A vacuum cup hangs from this sliding rod, which also carries its air. Heights are from the underside of the fixed body, with the rod at rest.

- Body bores: 7 mm H7 from 0 to 19.5 mm, and 5.5 mm H7 from 20.5 to 23 mm. Each has a 0.4 mm entry cone at its lower end.
- Travel: 10 mm upwards, stopped on the body's underside; free turning.
- Spring: 5.7 mm inside, 6.6 mm outside, bearing on the rod at 4 mm.
- Above: a 7 x 4.5 x 0.5 mm gasket at 23 mm, then a head tapped M4.5 x 0.5, 6.4 mm deep, tightened to 0.6 N m.
- Below: an adapter tapped M5, 7.7 mm deep, with its top at -11.5 mm under a 0.5 mm gasket, tightened to 0.8 N m.
- Holding for tightening: only through the adapter's 3.1 mm bore.
- Air passage: 2 mm clear.
- Pull: 39.6 N.
- 20,000 a year.

Both bearings need a smooth, round surface that won't rust, so the rod is 303 stainless, turned and then ground on its journals. They measure 6.96 and 5.46 mm, which leaves 0.04 mm of play. The step between them seats the spring. A 0.4 mm cone leads each journal into its bore.

An 8 mm collar, 1 mm thick, stops the travel and clamps the lower gasket.

The air hole is 2.6 mm for the first 25 mm from below and 2.3 mm above that, so neither drill goes the whole 47.1 mm. A hexagon socket, 2.55 mm across flats and 3.5 mm deep, is broached into the lower mouth. A 2.5 mm key holds the rod there, and no jaw touches a journal.

The rod is weakest at the lower stud's 3.9 mm relief: 0.8 N m gives about 800 N of preload, or 120 MPa on 6.6 mm². A plain 4.45 mm foot on the upper stud centres its gasket.

The model, in CadQuery:

```python
"""Rod, measured from the underside of its collar, which at rest is 11 mm below the body's underside."""

from math import cos, radians, tan
import cadquery as cq

LEAD_IN = 0.3
STOP_BREAK = 0.1  # on the narrow faces that bear as stops and shoulders
RUNNING_PLAY = 0.04  # comes off the rod
TAPER_L, TAPER_ANGLE = 0.4, 60  # lead-in cone where each journal enters its bearing; the angle is the main journal's, and the stem's cone is slimmer
TAPER_W = TAPER_L * tan(radians(TAPER_ANGLE / 2))
DRILL_POINT = 118
M5 = 5
FINE = 4.5
STROKE = 10
BODY_L = 23
MAIN_BORE = 7
GUIDE_BORE, GUIDE_L = 5.5, 2.5  # H7
POCKET_L = BODY_L - GUIDE_L
SPRING_FITTED = 16.5
ROD_D = MAIN_BORE - RUNNING_PLAY
STEM_D = GUIDE_BORE - RUNNING_PLAY
COLLAR_D, COLLAR_H = 8, 1
ROD_SHOULDER = COLLAR_H + STROKE + POCKET_L - SPRING_FITTED
STEM_SHOULDER = COLLAR_H + STROKE + BODY_L
LOW_STUD_L, LOW_RELIEF_D, LOW_RELIEF_L = 7, 3.9, 1.3
TOP_STUD_L, TOP_RELIEF_D, TOP_RELIEF_L = 6.1, 3.8, 0.8
PILOT_D, PILOT_L = FINE - 0.05, 0.4  # plain foot of the top stud, which centres the port gasket
TOP_THREAD_Z = STEM_SHOULDER + PILOT_L + TOP_RELIEF_L
ROD_TOP = STEM_SHOULDER + TOP_STUD_L
SOCKET_AF, SOCKET_L = 2.55, 3.5  # for an ISO 2936 hexagon key 2.5, which holds the rod at both its threads
LOW_BORE, LOW_BORE_L = 2.6, 25
TOP_BORE = 2.3
CENTRE_D, CENTRE_ANGLE = 2.7, 60  # centre hole


def turned(*corners):
    """Solid turned about Z from a half section in the XZ plane through corners (radius, z)."""
    return cq.Workplane("XZ").polyline(corners).close().revolve(360, (0, 0, 0), (0, 1, 0))


low_tip, top_tip = (M5 - LOW_RELIEF_D) / 2, (FINE - TOP_RELIEF_D) / 2

# Stop collar, main journal and spring stem
shaft = turned(
    (0, 0), (COLLAR_D / 2 - STOP_BREAK, 0), (COLLAR_D / 2, STOP_BREAK),
    (COLLAR_D / 2, COLLAR_H - STOP_BREAK), (COLLAR_D / 2 - STOP_BREAK, COLLAR_H), (ROD_D / 2, COLLAR_H),
    (ROD_D / 2, ROD_SHOULDER - TAPER_L), (ROD_D / 2 - TAPER_W, ROD_SHOULDER), (STEM_D / 2, ROD_SHOULDER),
    (STEM_D / 2, STEM_SHOULDER - TAPER_L), (STEM_D / 2 - STOP_BREAK, STEM_SHOULDER), (0, STEM_SHOULDER))
# M5 stud for the adapter
low_stud = turned(
    (0, 0), (0, -LOW_STUD_L), (LOW_RELIEF_D / 2, -LOW_STUD_L), (M5 / 2, low_tip - LOW_STUD_L),
    (M5 / 2, -LOW_RELIEF_L), (LOW_RELIEF_D / 2, -LOW_RELIEF_L), (LOW_RELIEF_D / 2, 0))
# M4.5 x 0.5 stud for the port head
top_stud = turned(
    (0, STEM_SHOULDER), (PILOT_D / 2, STEM_SHOULDER), (PILOT_D / 2, STEM_SHOULDER + PILOT_L),
    (TOP_RELIEF_D / 2, STEM_SHOULDER + PILOT_L), (TOP_RELIEF_D / 2, TOP_THREAD_Z), (FINE / 2, TOP_THREAD_Z),
    (FINE / 2, ROD_TOP - top_tip), (TOP_RELIEF_D / 2, ROD_TOP), (0, ROD_TOP))
rod = shaft.union(low_stud).union(top_stud)

# Air passage, drilled from both ends
low_bore_end = LOW_BORE_L - LOW_STUD_L
low_bore = turned(
    (0, -LOW_STUD_L), (LOW_BORE / 2, -LOW_STUD_L), (LOW_BORE / 2, low_bore_end),
    (0, low_bore_end + LOW_BORE / 2 / tan(radians(DRILL_POINT / 2))))
rod = rod.cut(low_bore)
rod = rod.faces(">Z").workplane(origin=(0, 0, 0)).cskHole(TOP_BORE, CENTRE_D, CENTRE_ANGLE)

# Key socket in the passage's lower mouth
rod = (
    rod.faces("<Z").workplane(origin=(0, 0, 0))
    .cskHole(LOW_BORE, LOW_BORE + 2 * LEAD_IN, CENTRE_ANGLE, SOCKET_L)
)
socket = (
    cq.Workplane("XY", origin=(0, 0, -LOW_STUD_L))
    .polygon(6, SOCKET_AF / cos(radians(30)))
    .extrude(SOCKET_L)
)
rod = rod.cut(socket)

result = rod
```
